- Intermediate shaft in the gearbox that turns a robot's forearm, running in oil in both directions.
- Datum: outer face of the rear bearing, measured forward.
- Two ball bearings 10 x 26 x 8, at 0 to 8 and 70 to 78. The front one is already in its housing when the shaft goes in.
- It is driven through a wheel of 64 teeth, module 1, at 23 to 35. The wheel's bore is 12 mm, with a 4 mm key.
- It drives a split gear of 120 teeth, module 1.25, at 40 to 61. The axes lie 87.5 mm apart.
- Peak torque: 22 N m.
- The maker hardens gears but can't grind their flanks.
- 3,000 a year.

Module and centre distance leave only one pinion: 2 × 87.5 / 1.25 - 120 = 20 teeth. It is cut in one with the shaft. A separate pinion on a 12 mm bore would have only 3 mm of metal between keyway and tooth root, and would need a key of its own.

The teeth are 28 mm wide and overlap the split gear at both ends. The driven wheel sits against the pinion's side, which fixes its place along the shaft.

16MnCr5 is turned, hobbed and case-hardened. As the flanks stay unground, the teeth are cut 0.07 mm thin: 0.05 mm is running play, and the rest leaves room for distortion. Journals and wheel seat are ground. The rear journal is tight in its bearing; the front one is 9.99 mm, so that it slides into the ring already in the housing.

At the keyseat 9.6 mm of solid metal remain. Taken as a round bar, that gives 16 × 22,000 / (π × 9.6³) = about 127 MPa of shear at peak torque.

The model, in build123d:

```python
"""J4 second shaft. z runs forward; the datum, the outer face of the rear bearing, lies at z = 110."""

import math
from collections import namedtuple
from build123d import *

X, Y, Z = Vector(1, 0, 0), Vector(0, 1, 0), Vector(0, 0, 1)
STOCK = 2.5  # on cast faces that are machined
LEAD_IN = 0.8
TIGHT = 0.008  # a bearing's journal, k5, or its pressed seat, M7; a shoulder or clamp locates every ring
PRESS = 0.03  # a gear's seat
PITCH = {3: 0.5, 4: 0.7, 5: 0.8, 6: 1, 8: 1.25, 10: 1.5, 12: 1.75, 16: 2, 20: 2.5}
TAP_DRILL = {3: 2.5, 4: 3.3, 5: 4.2, 6: 5, 8: 6.8, 10: 8.5, 12: 10.2, 16: 14}
KEY = {9: (3, 1.4), 10: (3, 1.4), 12: (4, 1.8), 14: (5, 2.3), 15: (5, 2.3), 19: (6, 2.8), 60: (10, 3.3)}  # DIN 6885: width, depth in the hub
DRILL_POINT = math.tan(math.radians(20)) / 2  # of a 140 degree drill, for each mm of diameter
Pocket = namedtuple("Pocket", "name way at size depth above cored fit turn", defaults=(0, STOCK + 0.5, 0, False, 0))
Counterbore = namedtuple("Counterbore", "name way at d above")
Reamed = namedtuple("Reamed", "name way at d depth tip", defaults=(DRILL_POINT,))
Tapped = namedtuple("Tapped", "name way at d depth")


class SlipSeat(Pocket):
    """A bored seat that its rings slide into; its edge is only deburred."""


class Groove(Pocket):
    """A round groove for an O-ring; its size is its mean diameter."""
    width = 3


class OblongGroove(Pocket):
    """A groove for an O-ring round an oblong room; its size is that of its middle line."""
    width = 2


def on(point, way, turn=0):
    """The place whose z axis is `way`, turned about it."""
    return Plane(Vector(point), x_dir=Y if abs(way.X) > 0.7 else X, z_dir=way).location * Rot(0, 0, turn)


def drill_depth(cut):
    return cut.depth + (2 * PITCH[cut.d] if isinstance(cut, Tapped) else 1 if isinstance(cut, Reamed) else 0)


def pilot_drill(cut):
    return TAP_DRILL[cut.d] if isinstance(cut, Tapped) else round(cut.d) - 0.15 if isinstance(cut, Reamed) else cut.d


def cutters(cuts):
    """The solids that machined features take away."""
    solids = []
    for cut in cuts:
        if isinstance(cut, Counterbore):
            tool = Solid.make_cylinder(cut.d / 2, cut.above)
        elif isinstance(cut, Groove):
            tool = turned(tube(cut.size - cut.width, cut.size + cut.width, -cut.depth, 0.2))
        elif isinstance(cut, OblongGroove):
            tool = slab(level(-cut.depth) * (centred(cut.size, cut.width / 2) - centred(cut.size, -cut.width / 2)), Z * (cut.depth + 0.2))
        elif isinstance(cut, Pocket) and isinstance(cut.size, tuple):
            tool = slab(level(-cut.depth) * Rot(0, 0, cut.turn) * centred(cut.size), Z * (cut.depth + cut.above))
        elif isinstance(cut, Pocket):
            d = cut.size
            mouth = [(d, -LEAD_IN), (d + 2 * LEAD_IN, 0), (d + 2 * LEAD_IN, 0.2), (0, 0.2)] if cut.fit and not isinstance(cut, SlipSeat) else [(d, cut.above), (0, cut.above)]
            tool = turned([(0, -cut.depth), (d, -cut.depth), *mouth])
        else:
            d, deep = pilot_drill(cut), drill_depth(cut)
            step = [(d, -cut.depth), (cut.d, -cut.depth)] if isinstance(cut, Tapped) else [(cut.d, -deep)] if isinstance(cut, Reamed) else []
            tool = turned([(0, -deep - d * getattr(cut, "tip", DRILL_POINT)), (d, -deep), *step, (cut.d, 0.2), (0, 0.2)])
        solids += [on(p, cut.way) * tool for p in cut.at]
    return solids


def level(z):
    return Plane.XY.offset(z)


def outline(corners):
    """A face through corners (u, v), or (u, v, radius) where they are rounded."""
    points, bends, edges = [Vector(*c[:2]) for c in corners], [], []
    for k, (p, corner) in enumerate(zip(points, corners)):
        if len(corner) < 3 or not corner[2]:
            bends.append([p])
            continue
        r, a, b = corner[2], (points[k - 1] - p).normalized(), (points[(k + 1) % len(points)] - p).normalized()
        half = math.acos(a.dot(b)) / 2
        bends.append([p + a * r / math.tan(half), p + (a + b).normalized() * (r / math.sin(half) - r), p + b * r / math.tan(half)])
    for bend, following in zip(bends, bends[1:] + bends[:1]):
        if len(bend) == 3:
            edges.append(Edge.make_three_point_arc(*bend))
        if (bend[-1] - following[0]).length > 1e-6:
            edges.append(Edge.make_line(bend[-1], following[0]))
    return Face(Wire(edges))


def oblong(u0, u1, v0, v1, r=0):
    return outline([(u0, v0, r), (u1, v0, r), (u1, v1, r), (u0, v1, r)])


def centred(size, grown=0):
    """An oblong of (width, height, corner radius) about the origin, so much larger all round."""
    w, h, r = size
    return oblong(-w / 2 - grown, w / 2 + grown, -h / 2 - grown, h / 2 + grown, r + grown)


def slab(face, along, edge=0):
    """That face extruded, with the edge at its far end rounded."""
    solid = Solid.extrude(face, along)
    return solid.fillet(edge, max(solid.faces(), key=lambda f: f.center().dot(along)).edges()) if edge else solid


def turned(profile):
    """A solid of revolution about z, from corners (diameter, z) or (diameter, z, radius)."""
    return Solid.revolve(Plane.XZ * outline([(c[0] / 2, *c[1:]) for c in profile]), 360, Axis.Z)


def tube(bore, d, z0, z1, edge=0):
    if not edge:
        return [(bore, z0), (d, z0), (d, z1), (bore, z1)]
    return [(bore, z0), (d - 2 * edge, z0), (d, z0 + edge), (d, z1 - edge), (d - 2 * edge, z1), (bore, z1)]


def keyway(bore):
    width, depth = KEY[bore]
    return oblong(0, bore / 2 + depth, -width / 2, width / 2)


Gear = namedtuple("Gear", "module teeth")
PRESSURE_ANGLE = math.radians(20)
RUNNING_PLAY = 0.04  # off each gear's teeth, in modules
QUENCH_PLAY = 0.0007  # and for each mm of its pitch circle, which grows and goes oval


def thinning(gear):
    return round(gear.module * (RUNNING_PLAY + QUENCH_PLAY * gear.teeth), 2)


def half_tooth(gear, r, backlash):
    """Half the angle that an involute tooth takes at radius r."""
    pitch = gear.module * gear.teeth / 2
    roll = math.acos(min(pitch * math.cos(PRESSURE_ANGLE) / r, 1))
    return (math.pi * gear.module / 2 - backlash) / (2 * pitch) + math.tan(PRESSURE_ANGLE) - PRESSURE_ANGLE - math.tan(roll) + roll


def tip_d(gear):
    return gear.module * (gear.teeth + 2)


def tooth_gaps(gear):
    """The ring that the hob takes out of a blank; a tooth stands on +x."""
    pitch, tip = gear.module * gear.teeth / 2, tip_d(gear) / 2 + 0.1 * gear.module
    root = pitch - 1.25 * gear.module
    foot = max(root, pitch * math.cos(PRESSURE_ANGLE))

    def flank(r, tooth, hand):
        angle = tooth * math.tau / gear.teeth + hand * half_tooth(gear, r, thinning(gear))
        return Vector(r * math.cos(angle), r * math.sin(angle))

    edges = []
    for k in range(gear.teeth):
        for hand in (-1, 1):
            edges.append(Edge.make_three_point_arc(*(flank(r, k, hand) for r in (foot, (foot + tip) / 2, tip))))
            if foot > root:
                edges.append(Edge.make_line(flank(root, k, hand), flank(foot, k, hand)))
        edges += [Edge.make_line(flank(tip, k, -1), flank(tip, k, 1)), Edge.make_line(flank(root, k, 1), flank(root, k + 1, -1))]
    return Face(Wire.make_circle(tip + 1), [Wire(edges)])


def keyseat(d, z, length=10):
    width, depth = KEY[d]
    return Pocket("keyseat", X, [(d / 2, 0, z)], (width, length, width / 2), width - depth + 0.2, 1)


J4_PINION = Gear(1.25, 20)
CASING_REAR = 118
CASING_FLOOR = 180
WHEEL_W = 12
SECOND_FACE = (145, 173)


def countershaft(gear, face):
    start, end, journal, sliding, seat = CASING_REAR - 8, CASING_FLOOR + 8, 10 + TIGHT, 10 - TIGHT, 12 + PRESS
    return [(0, start), (9, start), (journal, start + 0.5), (journal, CASING_REAR), (11.4, CASING_REAR), (seat, CASING_REAR + 0.6), (seat, face[0]), (tip_d(gear), face[0]),
            (tip_d(gear), face[1]), (14, face[1]), (14, CASING_FLOOR), (sliding, CASING_FLOOR), (sliding, end - 0.5), (9, end), (0, end)]


SECOND_BLANK = countershaft(J4_PINION, SECOND_FACE)
SECOND_CUTS = [keyseat(12, SECOND_FACE[0] - WHEEL_W / 2)]
profile = SECOND_BLANK
gear = J4_PINION
face = SECOND_FACE
bore = None
cuts = SECOND_CUTS

with BuildPart() as piece:
    add(turned(profile))
    extrude(level(face[0]) * tooth_gaps(gear), face[1] - face[0], dir=Z, mode=Mode.SUBTRACT)
    if bore:
        extrude(level(face[0]) * keyway(bore), 50, both=True, mode=Mode.SUBTRACT)
    if cuts:
        add(cutters(cuts), mode=Mode.SUBTRACT)

result = piece.part
```
